We need a pinion for the shaft of a 17 mm servo motor, 200,000 a year. Take the shaft's shoulder, which it sits against, as z 0.

The shaft end is 1.8 mm long, with ten knurled ridges, 1.08 mm over their tips and 0.92 at their roots. The pinion must stay on by this alone. It drives an acetal wheel 8.875 mm away: 62 teeth, module 0.25, 20°, shift -0.4, its teeth thinned by 0.05 mm for all the backlash, from z 0.3 to 1.3, which can lift by 0.2. Motor and pinion are pushed together through a hole 4.95 mm across, and a roof stands at z 2.1.

The torque is 3.9 mN m at worst, at speeds up to 15,600 rpm unloaded. It works in light grease at room temperature.

Centres of 8.875 mm at module 0.25 leave 9 teeth. They are so small that only 0.4 mm stands between a 1.0 mm bore and the tooth roots, and the knurl bites 0.04 mm into that on each side. A plastic would creep there and lose its grip, so the pinion is brass.

Nine teeth would be badly undercut as standard, and a shift of +0.4 thickens their roots. The tooth load is only 3.9 mN m / 1.125 mm = 3.5 N, before any losses.

Brass pinion rod is drawn with the teeth already on it. Each piece then needs only facing, drilling, chamfering and parting off on the lathe, and tumbling, which suits this volume.

The length is 1.8 mm, the whole knurl. Tips are chamfered by 0.3 mm at both ends, so full teeth run from z 0.3 to 1.5 and cover the wheel even when it lifts.

The part in OpenSCAD (millimetres):

```openscad
// Motor pinion. Brass pinion, pressed on the knurled end of the motor's shaft up to its shoulder

$fn = 96;
eps = 0.01;

LEAD_IN = 0.3;
MODULE = 0.25;
TEETH = 9;
SHIFT = 0.4;
ADDENDUM = 1;
PRESSURE_ANGLE = 20;
TIP_CLEARANCE = 0.25;

PINION_L = 1.8;
PINION_BORE = 1;
EDGE_BREAK = 0.1;

FLANK_STEPS = 16;
ROOT_STEPS = 12;

step = 360 / TEETH;
pitch_r = MODULE * TEETH / 2;
base_r = pitch_r * cos(PRESSURE_ANGLE);
tip_r = pitch_r + MODULE * (ADDENDUM + SHIFT);
root_r = pitch_r - MODULE * (ADDENDUM + TIP_CLEARANCE - SHIFT);

function involute(a) = tan(a) * 180 / PI - a;
function roll(r) = acos(min(base_r / r, 1));

// Half the angle that a tooth takes up at radius r
function half(r) =
    (90 + 2 * SHIFT * tan(PRESSURE_ANGLE) * 180 / PI) / TEETH
    + involute(PRESSURE_ANGLE) - involute(roll(r));

// Lowest point of the root arc that is tangent to both flanks at radius r
function root_below(r) =
    let (gap = step / 2 - half(r))
    r * (cos(gap) - sin(gap) * tan(45 - (roll(r) + gap) / 2));

function at(r, turn) = r * [cos(turn), sin(turn)];
function turned_by(p, a) = [p.x * cos(a) - p.y * sin(a), p.x * sin(a) + p.y * cos(a)];

// The flanks end and the root arc begins at form_r
candidates = [for (k = [0:199]) root_r + MODULE * k / 200];
least = min([for (r = candidates) abs(root_below(r) - root_r)]);
form_r = [for (r = candidates) if (abs(root_below(r) - root_r) == least) r][0];

// Points between the ends of a root arc, with the middle of the gap on +x
function root_arc() =
    let (
        end = at(form_r, step / 2 - half(form_r)),
        rise = end.x - root_r,
        arc_r = (rise * rise + end.y * end.y) / (2 * rise),
        centre = root_r + arc_r,
        sweep = atan2(end.y, centre - end.x)
    )
    [for (k = [1:ROOT_STEPS - 1])
        let (t = sweep * (2 * k / ROOT_STEPS - 1))
        [centre - arc_r * cos(t), arc_r * sin(t)]];

// An involute spur gear's outline; one arc, tangent to both flanks, rounds each root.
module pinion_section() {
    radii = [for (k = [0:FLANK_STEPS]) form_r + (tip_r - form_r) * pow(k / FLANK_STEPS, 1.5)];
    tooth = concat(
        [for (r = radii) at(r, -half(r))],
        [at(tip_r, 0)],
        [for (k = [FLANK_STEPS:-1:0]) at(radii[k], half(radii[k]))],
        [for (p = root_arc()) turned_by(p, step / 2)]
    );
    polygon([for (k = [0:TEETH - 1]) for (p = tooth) turned_by(p, k * step)]);
}

module bore() {
    r = PINION_BORE / 2;
    rotate_extrude()
        polygon([
            [0, -eps],
            [r + EDGE_BREAK + eps, -eps],
            [r, EDGE_BREAK],
            [r, PINION_L + eps],
            [0, PINION_L + eps]
        ]);
}

// What is cut from the tips of the teeth at one end, so that they slide into place.
module tip_chamfer(end, inward) {
    rotate_extrude()
        polygon([
            [tip_r - LEAD_IN - eps, end - eps * inward],
            [tip_r + LEAD_IN, end - eps * inward],
            [tip_r + LEAD_IN, end + 2 * LEAD_IN * inward]
        ]);
}

difference() {
    linear_extrude(PINION_L) pinion_section();
    bore();
    tip_chamfer(0, 1);
    tip_chamfer(PINION_L, -1);
}
```
